Hinged at one end and pulled down by a nut at the other, this piece presses a scaffold tube into its saddle. Datum: the hinge axis, with the tube held; z runs along the bolt, away from its eye, and the bolt is at -x.

- Hinge: 10 mm pin through a lug 14.5 mm wide that reaches 12.8 mm from the axis. Pin heads are 35.8 mm apart.
- Tube: 48.3 mm, axis at x -36, z 1.8. It must not slide along the cap.
- Bolt: 12.7 mm, axis at x -67.8; it swings in and out at the free end. The nut has a 25 mm round collar, 3 mm high, and can be tightened anywhere from z 5 to z 38. A tight nut must not slip off the end.
- The cap opens at least 90°, then stops on a saddle shoulder 12 mm from the hinge axis.
- Loads: bolt 18 kN, tube 35 kN, hinge 17 kN.
- Used outdoors and dropped often. 400,000 a year.

The 18 kN bolt pulls about 10 mm outside the tube's seat, so the toe bends with some 180 Nm. That calls for a solid section: a C45 drop forging, 10 mm thick at the crown and about 13.5 mm under the nut, hot-dip galvanised.

The toe's slot is open so that the bolt can swing in. It is 14 mm at its narrowest and drafted both ways from the parting line. A 26 mm pocket seats the collar, and a raised lip at the toe's end holds it there.

The fork is forged narrow, then broached to 15.2 mm with parallel faces, so the cap has only about 0.2 mm a side on its lug after zinc. Its root lies 13 mm from the hinge axis, clear of the lug. The cheeks are rounded at 9.5 mm about the pin and pass the shoulder; a pointed heel then meets it and stops the cap.

Eight grooves 0.4 mm deep follow the seat's curve and leave ribs across the sliding direction.

The model, in FreeCAD:

```python
"""Cap."""

import FreeCAD as App
import Part
from FreeCAD import Vector
from math import cos, radians, sin, sqrt, tan

TUBE_D = 48.3  # EN 39 scaffold tube
SEAT_R, SEAT_Z = TUBE_D / 2 + 0.1, 14.5  # seats for that tube, with room for the zinc; lowest point of the saddle's seat
HINGE, PIVOT = Vector(35, 0, 30), Vector(-35.5, 0, 22.5)
CLAMPED = 11  # tilt of cap and bolt when they hold a tube
DRAFT, FLANK_H = 5, 32
EDGE_R, CREASE_R = 2, 4
FLASH_H, FLASH_W = 0.25, 1.2  # the ridge that trimming leaves
REACH = 50  # beyond the sides of the forging
RIM_R, TOE_RIM_R = 1.5, 1  # round the forged gaps and pockets; less where the nut bears
FORK_W = 15.2
BROACH_R = 1.5
PIN_HOLE = 10.4


def in_cap(point):
    """A point of the closed coupler, seen from the cap's hinge."""
    return App.Rotation(Vector(0, 1, 0), -CLAMPED).multVec(point - HINGE)


CAP_OUTLINE = [(-85.5, 14, 3.5), (-57, 11.5, 3), (-13.5, 10, 10), (-5, -12.5, 9.5), (15.5, -3.5, 3), (15, 1.5, 3),
               (-31, 41, 27), (-62.5, 26.5, 22), (-75.5, 26.5, 1), (-77, 28, 2.5), (-82, 28, 4)]
CAP_PARTING = [(-90, 14.5, 31), (-72, 20, 39.5), (-54, 26, 44), (-36, 30, 41), (-18, 24.5, 38), (0, 9.5, 36), (18, -3.5, 34)]
CAP_BACK = (8, 17, 60)
CAP_SEAT = in_cap(Vector(0, 0, SEAT_Z + TUBE_D - SEAT_R))
CAP_PIVOT = in_cap(PIVOT)  # where the bolt's eye lies when a tube is held
FORK_GAP = [(-25, 5), (-8, 9, 2), (-5.5, 13.5, 4), (-7.5, 35)], 12, 3
FORK_TILT, FORK_ROOT_X = -30, -13  # the fork is broached along its root
TOE_GAP = [(-40, 3), (-58.8, 17, 2.5), (-59.5, 24, 10), (-58, 40)], 14, 6.5
NUT_SEAT_D, NUT_SEAT_Z, NUT_SEAT_DRAFT = 26, 26, 20  # pocket that keeps the tight nut on the toe
GROOVES, GROOVE_PITCH, GROOVE_R, GROOVE_DEPTH = 8, 4.5, 3, 0.4  # they leave the gripping ribs


def clean(shape):
    """A shape without seams inside its smooth faces and edges."""
    unifier = Part.ShapeUpgrade.UnifySameDomain(shape, True, True, True)
    unifier.build()
    return unifier.shape()


def symmetric(*runs):
    """A closed wire across y from the runs of its right half, bottom to top: two points make a line, three an arc."""
    left = [[Vector(0, -p.y, p.z) for p in reversed(run)] for run in reversed(runs)]
    top = [runs[-1][-1], left[0][0]]
    bottom = [left[-1][-1], runs[0][0]]
    return Part.Wire([
        (Part.Arc(*run) if len(run) == 3 else Part.LineSegment(*run)).toShape()
        for run in [*runs, top, *left, bottom]
    ])


def cross_section(width, back):
    """Across a forging, widest at its parting line: drafted toward the seat, rounded toward the back."""
    lean, radius, sweep = back
    crest = Vector(0, width / 2, CREASE_R * tan(radians(lean - DRAFT) / 2))
    flank = Vector(0, sin(radians(DRAFT)), cos(radians(DRAFT)))
    inward = Vector(0, -cos(radians(DRAFT)), sin(radians(DRAFT)))
    foot = crest - flank * FLANK_H
    hub = crest - Vector(0, cos(radians(lean)), sin(radians(lean))) * radius
    mid, top = [
        hub + Vector(0, cos(radians(lean + turn)), sin(radians(lean + turn))) * radius
        for turn in (sweep / 2, sweep)
    ]
    # the crease touches the flank at start and the back at end
    offset = crest + inward * CREASE_R - hub
    along = offset.dot(flank)
    slide = sqrt(along**2 - offset.dot(offset) + (radius - CREASE_R) ** 2) - along
    start = crest + flank * slide
    center = start + inward * CREASE_R
    outward = (center - hub).normalize()
    end = hub + outward * radius
    halfway = center + (outward - inward).normalize() * CREASE_R
    return symmetric((foot, start), (start, halfway, end), (end, mid, top))


def across(wire):
    """A side view extruded to both sides."""
    return Part.Face(wire).extrude(Vector(0, -2 * REACH, 0))


def side_view(corners, seat=None):
    """An outline with its corners rounded, less the tube's seat, from side to side."""
    body = across(Part.makePolygon([Vector(corner[0], REACH, corner[1]) for corner in [*corners, corners[0]]]))
    if seat:
        body = body.cut(Part.makeCylinder(SEAT_R, 2 * REACH, Vector(seat.x, -REACH, seat.z), Vector(0, 1, 0)))
    for x, z, radius in [corner for corner in corners if len(corner) == 3]:
        point = Part.Vertex(x, 0, z)
        edge = min(body.Edges, key=lambda edge: edge.distToShape(point)[0])
        body = body.makeFillet(radius, [edge])
    return body


def stations(parting):
    """Places across a parting line, each with the width there."""
    return [(Vector(x, 0, z), width) for x, z, width in parting]


def lofted(wires):
    return clean(Part.makeLoft(wires, True, False, False, 8))


def new_edges(body, *parts):
    """The edges of a body where the parts that made it meet."""
    old = Part.makeCompound([edge for part in parts for edge in part.Edges if not edge.Degenerated])
    edges = []
    for edge in body.Edges:
        if edge.Degenerated:
            continue
        point = edge.valueAt(edge.getParameterByLength(0.4 * edge.Length))
        if old.distToShape(Part.Vertex(point))[0] > 1e-3:
            edges.append(edge)
    return edges


def forged(blank, parting, back):
    """A side view between drafted flanks."""
    bar = lofted([cross_section(width, back).translated(place) for place, width in stations(parting)])
    body = clean(bar.common(blank))
    return body.makeFillet(EDGE_R, new_edges(body, bar, blank))


def flash_line(blank, parting):
    """The trimmed ridge along both flanks."""
    ridges = []
    for place, width in stations(parting):
        crest, foot = width / 2 + FLASH_H, width / 2 - 2 * FLASH_H
        ridge = Part.makePolygon([
            Vector(0, crest, 0), Vector(0, foot, FLASH_W), Vector(0, foot, -FLASH_W), Vector(0, crest, 0)
        ])
        ridges.append(ridge.translated(place))
    side = max(blank.Faces, key=lambda face: face.CenterOfMass.y)
    inner = side.OuterWire.makeOffset2D(-0.9 * EDGE_R).Wires[0]
    flash = clean(lofted(ridges).common(across(inner)))
    return [flash, flash.mirror(Vector(0, 0, 0), Vector(0, 1, 0))]


def gap(root, width, radius, parting, way):
    """What the dies keep free between two prongs, drafted both ways from the parting line; way is 1 if it opens toward +x, else -1."""
    mouth = [(way * 2 * REACH, root[-1][1]), (way * 2 * REACH, -REACH / 2), (root[0][0], -REACH / 2)]
    near, far = width / 2, width / 2 + REACH * tan(radians(DRAFT))
    center = near + CREASE_R / cos(radians(DRAFT))
    crease_y, crease_z = center - CREASE_R * cos(radians(DRAFT)), CREASE_R * sin(radians(DRAFT))
    low, high = Vector(0, crease_y, -crease_z), Vector(0, crease_y, crease_z)
    waist = symmetric(
        (Vector(0, far, -REACH), low),
        (low, Vector(0, center - CREASE_R, 0), high),
        (high, Vector(0, far, REACH)),
    )
    bar = lofted([waist.translated(place) for place, _ in stations(parting)])
    blank = side_view([*root, *mouth][::-way])
    room = clean(bar.common(blank))
    x, z, _ = root[1]
    edges = new_edges(room, bar, blank)
    corners = [Part.Vertex(x, y, z) for y in (-width / 2, width / 2)]
    return room.makeFillet(
        radius, [min(edges, key=lambda edge: edge.distToShape(corner)[0]) for corner in corners]
    )


def pocket(x, z, diameter, draft):
    """What a die keeps free above a round, flat floor."""
    top_r = diameter / 2 + SEAT_R * tan(radians(draft))
    room = Part.makeCone(diameter / 2, top_r, SEAT_R, Vector(x, 0, z), Vector(0, 0, 1))
    return room.makeFillet(EDGE_R, [min(room.Edges, key=lambda edge: edge.CenterOfMass.z)])


def grooves():
    """The rings cut into the tube's seat."""
    middle = SEAT_R + GROOVE_DEPTH - GROOVE_R
    ridge = middle + sqrt(GROOVE_R**2 - (GROOVE_PITCH / 2) ** 2)
    end = GROOVES * GROOVE_PITCH / 2

    def at(x, y):
        return CAP_SEAT + Vector(x, y, 0)

    rings = [Part.LineSegment(at(middle, -end), at(ridge, -end))]
    for i in range(GROOVES):
        y = -end + i * GROOVE_PITCH
        rings.append(Part.Arc(at(ridge, y), at(middle + GROOVE_R, y + GROOVE_PITCH / 2), at(ridge, y + GROOVE_PITCH)))
    rings.append(Part.LineSegment(at(ridge, end), at(middle, end)))
    rings.append(Part.LineSegment(at(middle, end), at(middle, -end)))
    profile = Part.Face(Part.Wire([ring.toShape() for ring in rings]))
    return profile.revolve(CAP_SEAT, Vector(0, 1, 0), 360)


def broached(tilt, x, width):
    """What a broach takes away from x outward; it runs along z, with the forging tilted about y."""
    box = Part.makeBox(REACH, width, 2 * REACH, Vector(x, -width / 2, -REACH))
    box = box.makeFillet(BROACH_R, [edge for edge in box.Edges if edge.BoundBox.ZLength > REACH])
    return box.rotated(Vector(0, 0, 0), Vector(0, 1, 0), -tilt)


def cap_forging():
    blank = side_view(CAP_OUTLINE, CAP_SEAT)
    forging = forged(blank, CAP_PARTING, CAP_BACK)
    for room, rim_r in [
        (pocket(CAP_PIVOT.x, NUT_SEAT_Z, NUT_SEAT_D, NUT_SEAT_DRAFT), RIM_R),
        (gap(*TOE_GAP, CAP_PARTING, -1), TOE_RIM_R),
        (gap(*FORK_GAP, CAP_PARTING, 1), RIM_R),
    ]:
        body = clean(forging.cut(room))
        forging = body.makeFillet(rim_r, new_edges(body, forging, room))
    return clean(clean(forging.cut(grooves())).fuse(flash_line(blank, CAP_PARTING)))


pin_hole = Part.makeCylinder(PIN_HOLE / 2, 2 * REACH, Vector(0, -REACH, 0), Vector(0, 1, 0))
cap = clean(cap_forging().cut(broached(FORK_TILT, FORK_ROOT_X, FORK_W)))
cap = clean(cap.cut(pin_hole))

result = cap
Part.show(result)
```
